A cathodic-protection probe measures the voltage between a steel tip, pressed on a structure, and a reference cell in the water beside it. This part houses the cell and backs the tip. Lengths are from its rear face, in mm.

- Rear: it slides over a plug 35.8 in diameter and 22 long, held by M4 screws above and below at 13.
- Cell: 24 in diameter from 22 to 72, then an insulated stalk, 10 in diameter, that ends at 166.
- Tip: it screws into the stalk's end. It has a pilot 10 in diameter and 4 long, and a shoulder 14 wide with two flats 12 apart. The shoulder must clamp on this part.
- Full thrust puts 290 N on the tip.
- Two buoyancy blocks, one on each side: M4 screws at 34 and 108.
- The cell must be wet as soon as the probe is under water, with no trapped air.
- It must not conduct. Sea water to 350 m; 300 a year.

The housing has to insulate tip from cell, so metal is out. Acetal takes up little water and turns well, and at 300 a year I turn it from rod rather than pay for a mould.

The length follows from the stalk: 166 + 4 for the pilot + 1 mm of gap = 171 mm. The gap makes the tip's shoulder clamp on the nose and not on the stalk. Full thrust then bears on about 62 mm², or 5 MPa.

The body is 54 mm across with a 36 mm bore to a depth of 96 mm, which leaves 6 mm of water round the cell. The 9 mm wall gives the rear float screws enough thread; the front ones go into the solid beyond the bore. The nose steps down to 42 mm and tapers to 15 mm.

Three 6 mm holes flood the bore from below. Two 4 mm vents, at 26 and 92 mm, open the top at both ends, so air escapes whichever way the probe tilts.

The part in build123d (millimetres):

```python
"""Probe body. z runs forward from its rear face, y up."""

import math
from collections import namedtuple
from build123d import *

X = Vector(1, 0, 0)
Y = Vector(0, 1, 0)
SIDES = (1, -1)  # port and starboard along x, above and below along y
PITCH = {2: 0.4, 2.5: 0.45, 3: 0.5, 4: 0.7, 5: 0.8, 6: 1, 8: 1.25}
CLEAR = {2: 2.4, 2.5: 2.9, 3: 3.4, 4: 4.5, 5: 5.5, 6: 6.6, 8: 9}
LEAD_IN = 0.5


def sin(degrees):
    return math.sin(math.radians(degrees))


def tan(degrees):
    return math.tan(math.radians(degrees))


def frame(origin, z, x=None):
    return Location(Plane(origin, x_dir=x, z_dir=z))


PROBE_D = 54
PROBE_L = 124
PROBE_BORE = 36
PROBE_SCREW = 13
PROBE_NOSE = (42, 32)
PROBE_CONE = (15, 15)
PROBE_FLOAT_SCREWS = (16, 90)


def toward(a, b, distance):
    f = distance / math.dist(a[:2], b[:2])
    return (a[0] + (b[0] - a[0]) * f, a[1] + (b[1] - a[1]) * f)


def outline(corners):
    """A face through corners (x, y), (x, y, chamfer) or (x, y, 0, radius)."""
    edges, spans = [], []
    for k, corner in enumerate(corners):
        before, here, after = corners[k - 1], Vector(corner[:2]), corners[(k + 1) % len(corners)]
        u, v = (Vector(toward(corner, other, 1)) - here for other in (before, after))
        half = u.get_angle(v) / 2
        cut = corner[3] / tan(half) if len(corner) == 4 else corner[2] if len(corner) == 3 else 0
        spans.append((here + u * cut, here + v * cut))
        if len(corner) == 4:
            edges.append(Edge.make_three_point_arc(spans[-1][0], here + (u + v).normalized() * corner[3] * (1 / sin(half) - 1), spans[-1][1]))
        elif cut:
            edges.append(Edge.make_line(*spans[-1]))
    edges += [Edge.make_line(a[1], b[0]) for a, b in zip(spans, spans[1:] + spans[:1]) if (a[1] - b[0]).length > 1e-6]
    face = Face(Wire(edges))
    return face if face.normal_at().Z > 0 else -face


def spin(profile, mode=Mode.ADD):
    """Revolves a profile of (radius, z) about z."""
    revolve(Plane.XZ * outline(profile), Axis.Z, mode=mode)


Bore = namedtuple("Bore", "at along d depth tap tap_depth pitch blind")


def drilled(at, along, d, depth, blind=False):
    return Bore(Vector(at), Vector(along), d, depth, 0, 0, 0, blind)


def tapped(at, along, m, length, through=False, pitch=0):
    """A tapped hole; a blind one is drilled three pitches deeper than its thread."""
    pitch = pitch or PITCH[m]
    return Bore(Vector(at), Vector(along), round(m - pitch + 0.01, 1) if m > 3 else m - pitch, length + 3 * pitch * (not through), m, length, pitch, not through)


def bore(holes):
    cutters = []
    for hole in holes:
        r = hole.d / 2
        thread = [(hole.tap / 2, 0), (hole.tap / 2, hole.tap_depth)] if hole.tap else [(r, 0)]
        core = [(r, hole.tap_depth)] * bool(hole.tap) + [(r, hole.depth)] if hole.depth > hole.tap_depth else []
        shape = outline([(0, 0), *thread, *core, (0, hole.depth + hole.blind * r * tan(31))])
        cutters.append(frame(hole.at, hole.along) * Solid.revolve(Plane.XZ * shape, 360, Axis.Z))
    add(cutters, mode=Mode.SUBTRACT)


NECK_PLUG = 22
PROBE_END = PROBE_L + PROBE_NOSE[1] + PROBE_CONE[1]
PROBE_ROOM = 96
STALK_D = 10


def probe_body_profile():
    """It floods from below and vents at both ends of its top, so that the reference cell is wet at the surface."""
    return [(PROBE_BORE / 2, 0, LEAD_IN), (PROBE_D / 2, 0, LEAD_IN), (PROBE_D / 2, PROBE_L, 1), (PROBE_NOSE[0] / 2, PROBE_L), (PROBE_NOSE[0] / 2, PROBE_L + PROBE_NOSE[1]),
            (PROBE_CONE[0] / 2, PROBE_END), (STALK_D / 2 + 0.1, PROBE_END), (STALK_D / 2 + 0.1, PROBE_ROOM), (PROBE_BORE / 2, PROBE_ROOM)]


def probe_body_holes():
    wall = (PROBE_D - PROBE_BORE) / 2 + 1
    return [*[drilled((0, s * PROBE_D / 2, PROBE_SCREW), -Y * s, CLEAR[4], wall) for s in SIDES], *[drilled((0, -PROBE_D / 2, z), Y, 6, wall) for z in (45, 65, 85)],
            *[drilled((0, PROBE_D / 2, z), -Y, 4, wall) for z in (NECK_PLUG + 4, PROBE_ROOM - 4)],
            *[tapped((s * PROBE_D / 2, 0, PROBE_L - z), -X * s, 4, wall if z > 30 else 12, through=z > 30) for s in SIDES for z in PROBE_FLOAT_SCREWS]]


profile = probe_body_profile()
holes = probe_body_holes()

with BuildPart() as piece:
    spin(profile)
    if holes:
        bore(holes)

result = piece.part
```
